Needed: the shaft of a robot's shoulder servo motor, 1,000 a year. Stations are from the motor's mounting face, positive towards the gearbox.

- Front bearing, 20 mm bore: -18 to -4. Lip seal on 20 mm: -2 to +5.
- Rear bearing, 17 mm bore: -85.5 to -73.5.
- Rotor: two aluminium hubs, 24 mm bore, pressed on between -69 and -19.
- Input gear, 19 mm bore: up to +40, with a 6 x 6 x 25 key and an M6 screw in the shaft's end.
- Brake disc, 14 mm bore: -109 to -89, with a 5 x 5 x 16 key.
- The encoder magnet's holder has a 3 mm pin, 5 mm long, and seats at -140.
- Both ways, 9.7 N·m from the motor at its peak and 8 N·m from the brake, at up to 4,400 rpm.
- The hubs must stay tight when warm.

Everything here is round and must run true, so the shaft is turned from C45, keyseated, and ground on its seats. It is 180 mm long.

The diameters fall from a 28 mm collar towards both ends, and that sets the assembly order. The front bearing goes on from the front, hubs and rear bearing from the rear. The collar is only 1 mm wide: the bearing stops against one side and the rotor against the other. A 22 mm step stops the rear bearing.

The hubs' seat is 24.09 mm. Aluminium grows more than steel when warm, and 0.09 mm of interference leaves some grip. The bearing seats are only 0.01 mm over size.

The seal's track, from -2 to +5, is induction-hardened to 55 HRC, and then ground together with the front bearing's seat, which has the same diameter. At 4,400 rpm the lip rubs at π × 0.020 × 4,400 / 60 = 4.6 m/s, and would wear a groove in plain C45 of about 200 HB, and leak.

The brake's end is the weakest place. The keyseat is 3 mm deep in 14 mm, and even an 11 mm round core would see only 16 × 8,000 / (π × 11³) = 31 MPa.

The front end is tapped M6, and the rear has a 3 mm hole, 6 mm deep, for the holder's pin.

CAD program (build123d, mm):

```python
"""Long motor shaft."""

from types import SimpleNamespace as Sizes
from build123d import *

LEAD_IN = 0.5
PITCH = {3: 0.5, 4: 0.7, 5: 0.8, 6: 1, 8: 1.25, 10: 1.5, 12: 1.75, 16: 2}
MIDDLE = [(0, 0)]


def top(z):
    return Plane.XY.offset(z)


def under(z):
    return Plane((0, 0, z), x_dir=(1, 0, 0), z_dir=(0, 0, -1))


MOTOR_SPIGOT_H = 5
LONG_STACK = 50
MAIN_STATOR = Sizes(od=115, ends=6.5, bore=87, gap=0.6, rotor_bore=72, rim=2.8, slots=24, poles=28, z=-19)
MAIN_FRONT = (20, 47, 14)
MAIN_REAR = (17, 40, 12)
MAIN_BRAKE = Sizes(od=103, length=42.8, pcd=90, hole=5.3, sleeve=9, disc=7, plate=6, gap=0.2, bore=14, key=5, key_h=2.3, hub=30, hub_l=20)
MAIN_SHAFT_D, MAIN_SHAFT_L, ROTOR_SEAT, ROTOR_PRESS = 19, 40, 24, 0.09
MAIN_SPRING = (33, 39, 1.5)
STATOR_ROOM = 12
SHIELD_T = 8
SHIELD_BOSS = 6
BRAKE_COVER_L = 55
MAIN_KEY, MAIN_KEY_Z, BRAKE_KEY = (6, 6, 25), 23, (5, 5, 16)  # DIN 6885 A
HOLDER_PIN_D = 3
HOLDER_PIN_L = 5
SHAFT_SHORT = 4  # a motor shaft ends so far under the seat of its encoder


def stadium(start, end, d):
    with BuildSketch() as shape:
        with Locations(((start + end) / 2, 0)):
            SlotCenterToCenter(end - start, d)
    return shape.face()


def block(face, shape, height, taper=0, edge=0):
    """A shape raised from a face, with draft and a rounded top edge."""
    with BuildPart() as raised:
        extrude(shape, amount=height)
        if taper:
            draft(raised.faces().sort_by(Axis.Z)[1:-1], Plane.XY, taper)
        if edge:
            fillet(raised.faces().sort_by(Axis.Z)[-1].edges(), edge)
    return raised.part.moved(face.location)


def turned(points, face=Plane.XY):
    """A section of (radius, height) turned about the normal of a face."""
    with BuildPart() as round_body:
        with BuildSketch(Plane.XZ) as cut:
            with BuildLine():
                Polyline(*[p[:2] for p in points], close=True)
            make_face()
            for x, y, corner in (p for p in points if len(p) == 3):
                fillet(cut.vertices().sort_by_distance((x, y, 0))[0], corner)
        revolve(axis=Axis.Z)
    return round_body.part.moved(face.location)


def steps(start, *lengths, inside=False, edge=LEAD_IN):
    """The line of a shaft or bore from start through (diameter, end) steps, with its outer corners chamfered."""
    sign, points = -1 if inside else 1, []
    for k, (d, end) in enumerate(lengths):
        low = lengths[k - 1][1] if k else start
        drops = [sign * (d - lengths[i][0]) / 2 if 0 <= i < len(lengths) else 2 * edge for i in (k - 1, k + 1)]
        a, b = (max(0, min(edge, drop / 2, (end - low) / 3)) for drop in drops)
        points += [(d / 2 - sign * a, low), (d / 2, low + a)] if a else [(d / 2, low)]
        points += [(d / 2, end - b), (d / 2 - sign * b, end)] if b else [(d / 2, end)]
    return points


def spindle(outside, inside=None):
    """A turned body between an outer line and a bore's line, or the axis."""
    return turned(outside + (inside[::-1] if inside else [(0, outside[-1][1]), (0, outside[0][1])]))


def place(cutter, face, spots, mode=Mode.SUBTRACT):
    add([cutter.moved(face.location * Pos(*spot)) for spot in spots], mode=mode)


def drill(face, spots, d, depth):
    place(turned([(0, 0), (d / 2, 0), (d / 2, -depth), (0, -depth - 0.3 * d)]), face, spots)


def tap(face, spots, m, depth):
    """A blind thread, drilled three pitches deeper."""
    core, deep = (m - PITCH[m]) / 2, depth + 3 * PITCH[m]
    place(turned([(0, 0), (m / 2, 0), (m / 2, -depth), (core, -depth), (core, -deep), (0, -deep - 0.6 * core)]), face, spots)


def keyseat(d, key, z):
    """A seat for a parallel key on the +y side of a shaft."""
    add(block(key_floor(d, key, z), stadium(key[0] / 2 - key[2] / 2, key[2] / 2 - key[0] / 2, key[0]), key[1]), mode=Mode.SUBTRACT)


def key_floor(d, key, z):
    return Plane((0, d / 2 - 0.6 * key[1], z), x_dir=(0, 0, 1), z_dir=(0, 1, 0))


def housing_length(stack):
    return -MAIN_STATOR.z + stack + STATOR_ROOM


FRONT_BEARING_Z = MAIN_STATOR.z + 1


def motor_shaft_end(stack):
    return -(housing_length(stack) + SHIELD_T + BRAKE_COVER_L - SHAFT_SHORT)


def motor_shaft_line(stack):
    back = -housing_length(stack)
    return steps(motor_shaft_end(stack), (MAIN_BRAKE.bore, back - SHIELD_T + 1), (MAIN_REAR[0] + 0.01, back + SHIELD_BOSS + MAIN_SPRING[2]), (22, MAIN_STATOR.z - stack), (ROTOR_SEAT + ROTOR_PRESS, MAIN_STATOR.z),
                 (28, FRONT_BEARING_Z), (MAIN_FRONT[0] + 0.01, MOTOR_SPIGOT_H + 1), (MAIN_SHAFT_D, MAIN_SHAFT_L))


def brake_key_z(stack):
    return -housing_length(stack) - SHIELD_T - MAIN_BRAKE.hub_l / 2


stack = LONG_STACK

with BuildPart() as shaft:
    add(spindle(motor_shaft_line(stack)))  # the seal's track, z = -2 to 5, is induction-hardened to 55 HRC, then ground
    tap(top(MAIN_SHAFT_L), MIDDLE, 6, 14)
    drill(under(motor_shaft_end(stack)), MIDDLE, HOLDER_PIN_D, HOLDER_PIN_L + 1)
    keyseat(MAIN_SHAFT_D, MAIN_KEY, MAIN_KEY_Z)
    keyseat(MAIN_BRAKE.bore, BRAKE_KEY, brake_key_z(stack))

result = shaft.part
```
